A sliding-plate cover runs in an aluminium guide frame, 58 mm deep, whose rear stands 172 mm in front of a machine column's flat face; this part holds the frame's left side to the column and closes the gap between them. The gap is open from the slide under the column to a roof 5,620 mm above it, and inside it a headstock's keeper climbs, with screw heads that come within 61 mm of the plane of the frame's left side. The slide reaches only 80 mm forward of the column's face; ahead of it lies an oil gutter, its rim level with the slide's top and 35 mm inside that plane. The part carries about 1 kN of the frame's weight (estimate), must keep chips out and way oil in, has 38 mm of the column's face free to the left of the frame before the next cover begins, and is needed 12 times a year.

Holding and closing can be one job if the bracket is as long as the gap. It is a single angle of 2 mm DC01 sheet, laser-cut, folded once and painted, and 5,613 mm long, so no joint crosses it. The angle alone would not keep chips out and oil in: it ends 5 mm above the slide and 2 mm below the roof, and between screws 2.4 m apart dry laps could gape. So both legs are bedded in oil-resistant sealant when it is screwed on, and the slots at both ends are filled with the same before the next cover goes on.

Ahead of the slide, oil that runs down the inside would still drip past the gutter, through a hole of 92 x 35 mm. A plate of the same sheet, 110 x 50 mm, closes that hole. It is welded along its whole length to the inside of the long leg's foot before painting. It starts 2 mm behind the frame and laps the slide by 20 mm and the gutter's rim by 15 mm; sealant fills the 2 mm, and the 5 mm under both laps. The keeper's screw heads stay 11 mm further in.

The long leg is 225 mm wide. It lies on the outside of the frame and laps it by 53 mm, which leaves the space inside to the moving keeper. The short leg turns outward by 34 mm onto the column. There its screws can be reached from the front, and it ends 4 mm before the next cover.

Each leg has three holes for M6 screws, 400, 2,800 and 5,200 mm above the slide. The weight hangs 0.2 m in front of the column, a moment of 200 N m. Over the 4.8 m between the top and bottom screws that is only a 42 N pull, so for this weight thin sheet and small screws are enough. Several short brackets would hold as well, but they would leave the gap open.

The model, in OpenSCAD:

```openscad
// Guide bracket, in its place on the machine: z = 0 is the pit's floor, 1100 below the slide;
// y = 0 is the front of the guide frame, with the column behind it at +y; x = 0 is the frame's middle.

$fn = 96;

CLEARANCE = 6.6;  // for M6
FLOOR = 1000;  // hall floor above the pit's floor
SLIDE_TOP = 1100;
COLUMN_Y = 230;
COLUMN_TOP = FLOOR + 5720;
SIDE_X = 560;
GUIDE_LEVELS = [1500, 3900, 6300];

t = 2;  // sheet thickness
radius = 1.5 * t;  // inside radius of the bend
flange = 34;
bottom = SLIDE_TOP + 5;
top = COLUMN_TOP - 2;  // sealant fills the slots at both ends
foot = [50, 110];  // plate that closes the hole between frame, slide and gutter
foot_y = 60;  // 2 behind the frame
eps = 0.1;

function arc(centre, r, from, to, steps = $fn / 4) =
    [for (k = [0 : steps])
        let (a = from + (to - from) * k / steps)
        centre + r * [cos(a), sin(a)]];

// The folded sheet's section.
module section() {
    bend = [-SIDE_X - t - radius, COLUMN_Y - t - radius];
    polygon(concat(
        [[-SIDE_X, 5]],
        arc(bend, radius + t, 0, 90),
        [[-SIDE_X - flange, COLUMN_Y], [-SIDE_X - flange, COLUMN_Y - t]],
        arc(bend, radius, 90, 0),
        [[-SIDE_X - t, 5]]
    ));
}

// A clearance hole through the sheet, along +z from the screw's seat.
module clear() {
    translate([0, 0, -eps])
        cylinder(d = CLEARANCE, h = t + 2 * eps);
}

difference() {
    translate([0, 0, bottom]) {
        linear_extrude(top - bottom)
            section();

        // foot plate, welded to the long leg
        translate([-SIDE_X - eps, foot_y, 0])
            cube([foot[0] + eps, foot[1], t]);
    }

    for (z = GUIDE_LEVELS) {
        // left guide screws
        translate([-SIDE_X - t, 28, z])
            rotate([0, 90, 0])
                clear();

        // bracket screws
        translate([-SIDE_X - 20, COLUMN_Y - t, z])
            rotate([-90, 0, 0])
                clear();
    }
}
```
